Please design the shell of the arm's wrist joint, three per robot and 300 a year. It has a barrel, and a neck square to it that plugs into the previous link. Distances are from the crossing of the two axes.

Previous link: a sleeve, Ø64 bore, at least 11 mm deep, its end seating 42.7 mm out. Six M3 screws pass through it radially, 3.9 mm from its end, and reach 6 mm into your part. Midway between two of them, on the cap's side, it has a slot for a Ø3 pin.

Barrel: a Ø70 reducer enters from the end 44 mm down, and the next link's rubber seal ring turns against that end's face. Its motor flange seats 10.5 mm down, on eight M3 screws on Ø64 reaching 5.5 mm further. The Ø56 motor passes on up, with 3.4 mm cable plugs beside it that leave through the neck.

Cap: Ø76, on a plane 25 mm up, rising 22° toward the neck; three M2.5 screws on Ø63.6, one opposite the neck. Each runs along the barrel through a Ø6.8 pillar of the cap, which ends 9.8 mm up opposite the neck and 29.1 mm up at the other two.

Load: 32 Nm. Stay within 42 mm of the axes, apart from the neck's end.

The neck has to enter a sleeve, so it ends in a spigot: Ø63.96, 10 mm long, 1 mm short of the sleeve's floor so that the shoulder seats. Its wall is 6 mm, which gives the radial screws their full thread and still leaves a Ø52 passage for the plugs. With 32 Nm bending the neck, the most loaded screw takes 2 × 32 / (6 × 0.032) = 333 N. A pressed pin sets the angle.

The hollow tee is sand-cast in A356 round one core, which suits 300 a year without a costly die. Spigot, reducer bore, motor seat, cap face, the seats of the cap's pillars and the barrel's lower end are milled, and the rest of the outside painted.

The cast wall is 3.5 mm. Round the reducer 3 mm remains after boring, which keeps the barrel to Ø76. The motor's seat is a ring 7 mm deep, enough for 5.5 mm of screw. Above it, 6.6 mm beside the motor lets the plugs through.

Two places are solid because a sand core can't hold them open. The cap's boss opposite the neck runs down onto the motor's seat; as short as the other two, it would hang 1.3 mm over it. Below the level of that seat, the neck is filled between the barrel and its own end wall, as a hollow there would thin to 0.2 mm under the passage. The filling adds 18 g and is up to 15 mm thick on each side of the neck, so the mould gets a chill there against shrinkage.

Left as cast, the boss opposite the neck would stand only 0.4 mm from the motor, closer than sand casting holds. The motor's Ø56.4 bore is therefore milled on up through all three bosses, as the other two stand no further out and start only 0.1 mm above the motor. They are cast reaching into the bore, and end 0.3 mm from the motor.

The model, in build123d:

```python
"""Wrist housing."""

from functools import cache
from math import radians, tan
from types import SimpleNamespace
from typing import NamedTuple
from build123d import *

LEAD_IN = 0.5  # chamfer on seats, spigots and bores
SLIP = 0.02
PITCH = {2: 0.4, 2.5: 0.45, 3: 0.5, 4: 0.7, 5: 0.8, 6: 1, 8: 1.25}
DOWEL_FLOAT = 1  # a dowel that only clocks stands in a slot, with that much room either way toward the dowel or pilot that locates
WRIST_LINK = 94.7
RADIAL_AT = 3.9
PIN_D = 3
PIN_DEPTH = 6
CAP_SLOPE = 22
SMALL = SimpleNamespace(
    name="Small", r=38, wall=3.5, mouth=44, neck=WRIST_LINK - 52, blend=3.5, parting=25, cap_top=56, cap_tilt=2, cap_crown=300, cap_edge=7,
    cap_screw=2.5, cap_screws=(60, 180, 300), boss_r=31.8, boss=3.5,
    cup_r=34.7, lip_r=36.2, seal_ring_t=1.5, spigot_r=32, spigot=10, neck_bore=26, radials=6, radial_length=10,
    cup_floor=-41, output=-37, cup_screw=3, cup_screw_length=8, cup_screw_r=22, cup_screws=8,
    gear_r=35, race_r=26.5, spline_r=18, ring_low=-30, gear_back=-13.5, gear_screw=3, gear_screw_length=25, gear_screw_r=32, gear_screws=8, wave=(-34, -27),
    shoulder=(-10.5, -3.5), can_r=27.9, can_end=12, stator_r=22.5, stator_bore=14, stator=(-10, 8), rotor=(-8, 6),
    bearing=(15, 24, 5), bearing_inner_r=8.95, bearing_z=(-17, 12), wave_spring=(0.25, 30), seal=(15, 21, 3), shaft_r=8.5, shaft_end_r=6.75, shaft_bore=5,
    nose_seal=(12, 16, 3), tube_bush=(11, 6), tube_r=4.5, tube_bore=3.25,
    plate_top=17, plate_screw=2.5, plate_screw_length=10, post_r=23.5, lead_r=18, lead_slot=(12, 6),
    star=(24, 25.5), star_root=12, star_tip=14.5, clutch_r=6.5, nut_flats=22, spring=(23.7, 14.3, 0.4), spring_free=0.9, spring_fitted=0.6, springs=2,
    track_r=14, disc_top=30, magnet=(31.5, 36.5), magnet_r=10.5, head_r=8.2, board=39, board_r=27.5,
    solenoid=(15, 13), plunger=(6, 6), pin_r=1.5, pin_stroke=2, pull=3, pin_spring=1, solenoid_screw=(2, 5, 5.5),
    brake_block=(4.5, 28, 11), block_screw=(2.5, 16, 10.5), brake_socket_at=(21.5, 10.5),
    core=2.2, pair=1.5, core_pitch=2, plug=3.4,  # bus cores of 1.5 mm2
    bus_socket=(8, 11, 7), bus_in_r=11, bus_out_r=21, motor_lead=2.5, motor_socket=(5, 9, 6), bus_pin=1.4, motor_pin=1.1, bus_amps=(15, 30),
    rated=14, peak=28,  # the size 14 reducer, 23.5 long, bears 14 on average, 36 repeatedly and 70 in a stop; the motor would give 21
)
FLANGE_FACE = 68
FLANGE_PILOT = 3
FLANGE_SCREW_R = 50.5
FLANGE_SCREWS = 12


class Holes(NamedTuple):
    """Like holes. The z axis of each place points out of the mouth. kind: clear, reamed, slot (for a dowel, along x), tapped (through) or blind (tapped)."""

    places: list
    d: float
    depth: float
    kind: str = "clear"
    sink: float = 0
    counterbore: tuple = ()
    nut: float = 0
    fine: float = 0

    @property
    def pitch(self):
        return self.fine or PITCH[self.d]


UNDER = Rot(180, 0, 0)
DOWNWARD = (Align.CENTER, Align.CENTER, Align.MAX)
UPWARD = (Align.CENTER, Align.CENTER, Align.MIN)


def circle_of(r, z, count, start=0, turn=Location()):
    return [Rot(0, 0, start + 360 * k / count) * Pos(r, 0, z) * turn for k in range(count)]


def frame(origin, z, x):
    return Plane(origin, x_dir=x, z_dir=z).location


def radial_places(shoulder, j, r):
    """The radial screws of a spigot whose shoulder lies at z = 0 of that frame."""
    return [shoulder * p for p in circle_of(r, RADIAL_AT, j.radials, 180 / j.radials, Rot(0, 90, 0))]


def radial_pin(shoulder, r):
    return shoulder * Pos(r, 0, RADIAL_AT) * Rot(0, 90, 0)


def spigot_holes(shoulder, j):
    """For the radial screws, and for the pin that clocks the spigot."""
    wall = j.spigot_r - j.neck_bore + 0.5
    return [Holes(radial_places(shoulder, j, j.spigot_r), 3, wall, "tapped"), Holes([radial_pin(shoulder, j.spigot_r)], PIN_D, wall, "reamed")]


def profile(*points, broken=LEAD_IN):
    """Half the section of a round piece, as (radius, z), with its outer edges chamfered."""
    turn = lambda a, b, c: (b[0] - a[0]) * (c[1] - b[1]) - (b[1] - a[1]) * (c[0] - b[0])
    if sum(turn(points[0], a, b) for a, b in zip(points[1:], points[2:])) < 0:
        points = points[::-1]
    outline = []
    for before, corner, after in zip(points[-1:] + points[:-1], points, points[1:] + points[:1]):
        legs = [Vector(before) - Vector(corner), Vector(after) - Vector(corner)]
        square = abs(legs[0].dot(legs[1])) < 1e-6 and turn(before, corner, after) > 0
        if broken and square and corner[0] > 0 and min(leg.length for leg in legs) > 2.2 * broken:
            outline += [tuple(Vector(corner) + leg.normalized() * broken)[:2] for leg in legs]
        else:
            outline.append(corner)
    with BuildSketch(Plane.XZ) as section:
        Polygon(*outline)
    return section.sketch


def sleeve(inner, outer, low, high, broken=LEAD_IN):
    return profile((inner, low), (outer, low), (outer, high), (inner, high), broken=broken)


def dowel_slot(h):
    with BuildPart() as slot:
        with BuildSketch():
            SlotCenterToCenter(2 * DOWEL_FLOAT, h.d)
        extrude(amount=-h.depth)
    return slot.part.solid()


def drill(*patterns):
    """Cuts these holes into the part that is being built."""
    for h in patterns:
        r = h.d / 2
        mouth = [(h.sink / 2 + 0.3, 0.3), (r, r - h.sink / 2)] if h.sink else [(r, 0)]
        if h.counterbore:
            mouth = [(h.counterbore[0] / 2, 0), (h.counterbore[0] / 2, -h.counterbore[1]), (r, -h.counterbore[1])]
        bottom = [(r, -h.depth), (0, -h.depth)]
        if h.kind == "blind":
            core, drilled = r - h.pitch / 2, h.depth + 2 * h.pitch
            bottom = [(r, -h.depth), (core, -h.depth), (core, -drilled), (0, -drilled - 0.6 * core)]
        cutter = dowel_slot(h) if h.kind == "slot" else Solid.revolve(profile((0, mouth[0][1]), *mouth, *bottom, broken=0).face(), 360, Axis.Z)
        add([place * cutter for place in h.places], mode=Mode.SUBTRACT)


def turned(section, *holes):
    """A round piece from its half section, with its holes."""
    with BuildPart() as piece:
        revolve(section, Axis.Z)
        drill(*holes)
    return piece.part


def neck_frame(j):
    return frame((j.neck, 0, 0), (1, 0, 0), (0, 0, 1))


def parting(j, lift=0):
    """The slanted plane on which the cap sits, highest over the neck."""
    return Plane(Pos(0, 0, j.parting) * Rot(0, -CAP_SLOPE, 0)).offset(lift)


def boss_tops(j):
    """The flat seats of the cap's pillars, just under the slanted plane."""
    at = [Vector(j.boss_r, 0).rotate(Axis.Z, angle) for angle in j.cap_screws]
    return [Pos(p.X, p.Y, round(j.parting + (p.X - j.boss - 1) * tan(radians(CAP_SLOPE)) - 0.5, 1)) for p in at]


@cache
def housing_skin(r, blend, low, high, reach):
    """Barrel and neck, blended into a tee."""
    with BuildPart() as skin:
        with Locations((0, 0, low)):
            Cylinder(r, high - low, align=UPWARD, rotation=(0, 0, 180))
        with BuildSketch(Plane.YZ):
            with Locations(Rot(0, 0, 90)):
                Circle(r - 0.6)
        extrude(amount=reach)
        fillet(skin.edges(Select.NEW).filter_by(lambda e: e.geom_type not in (GeomType.LINE, GeomType.CIRCLE)), blend)
    return skin.part


def housing_room(j, stock, flanged, low, high, reach):
    """The hollow of a housing. With stock, the machined faces keep that much metal."""
    inner, neck_wall = j.r - j.wall, FLANGE_FACE - 13 if flanged else j.neck - j.wall - 1
    with BuildPart() as room:
        with BuildSketch(Plane.YZ):
            Circle(inner - 0.6)
        extrude(amount=neck_wall)
        with BuildSketch(Plane.YZ):
            Circle(j.neck_bore - 2 * flanged)
        extrude(amount=reach)
        with Locations((0, 0, j.shoulder[1])):
            Box(2 * max(j.r, neck_wall), 2 * j.r, j.r, align=DOWNWARD, mode=Mode.SUBTRACT)  # solid from barrel to neck end, where a core would be too thin
        revolve(profile((0, low), (j.gear_r - stock, low), (j.gear_r - stock, j.shoulder[0] - stock), (j.can_r + 0.3 - stock, j.shoulder[0] - stock),
                        (j.can_r + 0.3 - stock, j.shoulder[1]), (inner, j.shoulder[1]), (inner, high), (0, high), broken=0), Axis.Z)
        for angle, top in zip(j.cap_screws, boss_tops(j)):
            foot = top.position.Z - 12
            if foot < j.shoulder[1] + 5:  # too narrow a gap for a sand core, so this boss stands on the motor's seat
                foot = j.shoulder[1]
            with BuildSketch(Plane.XY.offset(foot)):
                with Locations(Rot(0, 0, angle) * Pos(j.boss_r + j.r / 2 - 0.5, 0)):
                    SlotCenterToCenter(j.r, 2 * j.boss)
                Circle(j.can_r + 0.3 - stock, mode=Mode.SUBTRACT)  # the motor's bore, milled on up through the bosses
            extrude(amount=top.position.Z + 2 - foot, mode=Mode.SUBTRACT)
    return room.part


def housing_holes(j):
    return [Holes(circle_of(j.gear_screw_r, j.shoulder[0], j.gear_screws, 180 / j.gear_screws, UNDER), j.gear_screw, j.shoulder[1] - j.shoulder[0], "tapped"),
            Holes(boss_tops(j), j.cap_screw, 7, "blind")]


NECK_FACE = frame((FLANGE_FACE, 0, 0), (1, 0, 0), (0, 0, 1))
NECK_HOLES = [Holes([NECK_FACE * p for p in circle_of(FLANGE_SCREW_R, 0, FLANGE_SCREWS, 15)], 4, 7.5, "blind"), Holes([NECK_FACE * Pos(FLANGE_SCREW_R, 0)], PIN_D, PIN_DEPTH + 1, "reamed")]


def neck_end(j, flanged):
    return FLANGE_FACE if flanged else j.neck + j.spigot


j = SMALL
flanged = False

end = neck_end(j, flanged)
with BuildPart() as tee:
    add(housing_skin(j.r, j.blend, -j.mouth - 10, 2 * j.r, end + 10))
    split(bisect_by=Plane.XY.offset(-j.mouth))
    split(bisect_by=parting(j), keep=Keep.BOTTOM)
    split(bisect_by=Plane.YZ.offset(end if flanged else j.neck), keep=Keep.BOTTOM)
    if flanged:
        with Locations(frame((end, 0, 0), (1, 0, 0), (0, 0, 1))):
            Cylinder(j.neck_bore, FLANGE_PILOT + 1, align=DOWNWARD, mode=Mode.SUBTRACT)
    else:
        with Locations(neck_frame(j)):
            add(turned(sleeve(0, j.spigot_r - SLIP, -1, j.spigot)))
    add(housing_room(j, 0, flanged, -j.mouth, 2 * j.r, end), mode=Mode.SUBTRACT)
    with Locations((0, 0, -j.mouth)):
        Cone(j.gear_r + LEAD_IN, j.gear_r - LEAD_IN, 2 * LEAD_IN, align=UPWARD, mode=Mode.SUBTRACT)
    with Locations(*boss_tops(j)):
        Cylinder(j.boss + 0.5, 20, align=UPWARD, mode=Mode.SUBTRACT)
    drill(*housing_holes(j), *NECK_HOLES if flanged else spigot_holes(neck_frame(j), j))

result = tee.part
```
